A soap pump's piston needs one seal that holds pressure on the press and suction on the return. It lives in a groove of 9.2 mm diameter and 4.9 mm length, between lands of 12.5 and 13.5 mm, and slides 9 mm in a moulded bore that widens from 14.0 mm at the inner end to 14.3 mm near the mouth. A hard jab on thick shampoo raises 2.5 bar, the return spring draws up to 0.8 bar of suction, and drag must stay low because the thumb has little force to spare; 180,000 a year.

An O-ring tight enough for the wide end of this bore would drag at the narrow end. Flexible lips follow the taper, and the liquid itself presses them out. Since the load comes from both sides, I put two U-seals back to back on one web 1.1 mm thick.

The outer lips flare to 14.8 mm across their edges, so they keep about 0.25 mm of interference each side near the mouth and 0.4 mm at the inner end. Only those narrow edges touch the bore. The inner side is moulded at 8.7 to 8.9 mm and stretched onto the 9.2 mm groove, which seals it there.

Silicone stretches over the land in assembly and withstands soap. It is compression moulded, with the parting at the ends of the lips, so flash must be trimmed clean from their sealing edges. At 4.6 mm long it lies in the groove without being pinched.

CAD program (CadQuery, mm):

```python
"""Piston seal. Two U-seals back to back: one pair of lips holds the pressure, the other the suction"""

import cadquery as cq

FIT = 0.3  # clearance on the groove's length
BORE = 14
GROOVE_D = 9.2
GROOVE_L = 4.9

inner, outer, end, web = GROOVE_D / 2, BORE / 2, (GROOVE_L - FIT) / 2, 0.55

# the outer lip flares to a narrow edge, which drags little; the inner side is stretched on the groove over its whole width
seal = (
    cq.Workplane("XZ")
    .polyline([
        (inner - 0.15, 0), (outer - 0.25, 0), (outer - 0.15, end - 0.6), (outer + 0.4, end), (outer - 0.3, end),
        (outer - 0.7, end - 0.6), (outer - 0.9, web), (inner + 0.8, web), (inner + 0.45, end), (inner - 0.25, end),
    ])
    .close()
    .revolve(360, (0, 0, 0), (0, 1, 0))
    .mirror("XY", union=True)
)

result = seal
```
